All lines of a bench robot enter through one removable plate at the back of its base. Seen from outside, x runs right and y up from the centre of its recess.
- Recess 120 x 152 mm, 3 deep, corner radius 4; M3 threads at (±55, ±70); screw heads flush.
- Cable gland M32 with locknut at (−17, −25).
- Air unions: M10 at (45, −25) and (45, −45), M12 at (45, −5).
- 15-pole D-sub at (36, 20), cut-out 20.5 x 11.4, with M3 jack screws 25 apart along x.
- Inner connector bracket: M3 screws at (25, −47) and (25, 0).
- A clinched M4 earth stud at (2, 20), with bare metal round it.
- Indoor use; 1,000 a year.

One flat sheet can carry every connection, so the plate is 3 mm 5052-H32, cut by laser. That process makes the D-shaped socket opening, with its leaning sides, as easily as the round holes.

The outline leaves 0.2 mm to the recess all round, and the four fixing holes are countersunk for flush M3 heads.

Holes for the gland and unions are 0.3 mm over their threads: 32.3, 10.3 and 12.3 mm. Locknuts hold these fittings, so the plate needs no large threads. The jack screws have no nuts, and their two holes are tapped M3. The bracket's screws pass through 3.4 mm holes.

Anodising insulates, so a spot 12 mm across is masked round the earth stud's 4 mm hole on the inner face.

The part in CadQuery (millimetres):

```python
"""Rear plate. Carries the cable gland, the plug bracket, the air unions, the user's socket and its own earth stud"""

from math import radians, tan
import cadquery as cq

CLEAR = {3: 3.4, 4: 4.5, 5: 5.5, 6: 6.6, 8: 9.0}
SINK_D = 6.72


def both_sides(points):
    return [(x, side * y) for x, y in points for side in (-1, 1)]


PLATE_W, PLATE_H, PLATE_R, PLATE_T, PLATE_Z, PLATE_PLAY = 120, 152, 4, 3, 80, 0.2
PLATE_HOLES = both_sides([(-55, 70), (55, 70)])
GLAND_AT = (-17, -25)
GLAND_THREAD = 32
REAR_UNIONS, REAR_SOCKET = {4: [(45, -25), (45, -45)], 6: [(45, -5)]}, (36, 20)
REAR_EARTH, EARTH_STUD = (2, 20), (4, 10)  # a clinch stud on the rear plate, in a spot 12 across that is masked from the anodising
UNION_THREAD = {4: 10, 6: 12}
SOCKET_CUT = (20.5, 11.4)
SOCKET_PITCH = 25
PLUGS_HOLES = [(25, 33), (25, 80)]

PANEL_PLAY = 0.3  # on the holes of the unions and the gland


def d_shape(length, height):
    """A D-sub's outline, with sides that lean by 10 degrees."""
    corner, lean = length / 2 + 0.5, height * tan(radians(10))
    return [(lean - corner, -height / 2), (corner - lean, -height / 2), (corner, height / 2), (-corner, height / 2)]


def socket_cut(at):
    return (
        cq.Workplane("XY", origin=(*at, 0))
        .polyline(d_shape(*SOCKET_CUT))
        .close()
        .extrude(PLATE_T)
        .edges("|Z")
        .fillet(2.6)
    )


def socket_holes(at):
    return [(at[0] + side * SOCKET_PITCH / 2, at[1]) for side in (1, -1)]


def union_holes(unions):
    return [(at, UNION_THREAD[tube] + PANEL_PLAY) for tube, places in unions.items() for at in places]


BRACKET_HOLES = [(y, z - PLATE_Z) for y, z in PLUGS_HOLES]
REAR_HOLES = [(GLAND_AT, GLAND_THREAD + PANEL_PLAY), *union_holes(REAR_UNIONS), *[(at, CLEAR[3]) for at in BRACKET_HOLES]]


def make_front_plate():
    """The bare plate with its four countersunk fixing holes. The plate at the front of the base is the same."""
    return (
        cq.Workplane("XY")
        .box(PLATE_W - 2 * PLATE_PLAY, PLATE_H - 2 * PLATE_PLAY, PLATE_T, centered=(True, True, False))
        .edges("|Z")
        .fillet(PLATE_R)
        .faces(">Z")
        .workplane(origin=(0, 0, PLATE_T))
        .pushPoints(PLATE_HOLES)
        .cskHole(CLEAR[3], SINK_D, 90)
    )


plate = make_front_plate().cut(socket_cut(REAR_SOCKET))
for at, d in [*REAR_HOLES, (REAR_EARTH, EARTH_STUD[0]), *[(at, 3) for at in socket_holes(REAR_SOCKET)]]:
    plate = plate.cut(cq.Workplane("XY", origin=(*at, 0)).circle(d / 2).extrude(PLATE_T))

result = plate
```
